Background: a drive pinion hangs on the lower end of a vertical gearhead shaft, pressed on and keyed. A screw from below must keep it from creeping off.
- Datum: the pinion's lower face and its axis.
- Pinion bore 30 mm. Its keyway reaches 18.3 mm from the axis, and the tooth roots lie at 41 mm.
- The shaft ends 1 mm inside the pinion's face and has an M12 thread, 32 mm deep.
- The screw is an M12 × 30 socket screw with an 18 mm head.
- The tips of the fixed rack pass 42 mm from the axis.
- Spur teeth give no steady axial force, but friction on them can push the pinion down with 0.8 kN.
- Oil mist and graphite dust.
- 40 a year.

A plain disc does this: it must bridge the bore, cover the keyway so that the key stays in, and keep clear of the teeth. At 45 mm across it laps the bore by 7.5 mm and the keyway by 4 mm, and stays 19.5 mm short of the rack. The 13.5 mm hole clears the M12 screw.

It is 5 mm thick, which leaves the screw 24 mm in the shaft. Between screw head and bore, 800 N act on a lever of about 7 mm. The bending stress is 800 × 7.1 / 2π / (15.75 × 5² / 6) = 14 MPa. The shaft ends 1 mm short, so the disc bears on the pinion; the screw is only made snug, since full preload would bend the disc. Being only snug, it could shake loose, so it goes in with threadlocker, on threads wiped free of oil.

S235 is ample. The disc is laser cut, tumbled and zinc plated.

The part in CadQuery (millimetres):

```python
"""Pinion washer."""

import cadquery as cq

CLEAR = {3: 3.4, 4: 4.5, 5: 5.5, 6: 6.6, 8: 9, 10: 11, 12: 13.5, 16: 17.5, 20: 22, 24: 26}

result = (
    cq.Workplane("XY")
    .workplane(offset=-5)
    .circle(45 / 2)
    .circle(CLEAR[12] / 2)
    .extrude(5)
)
```
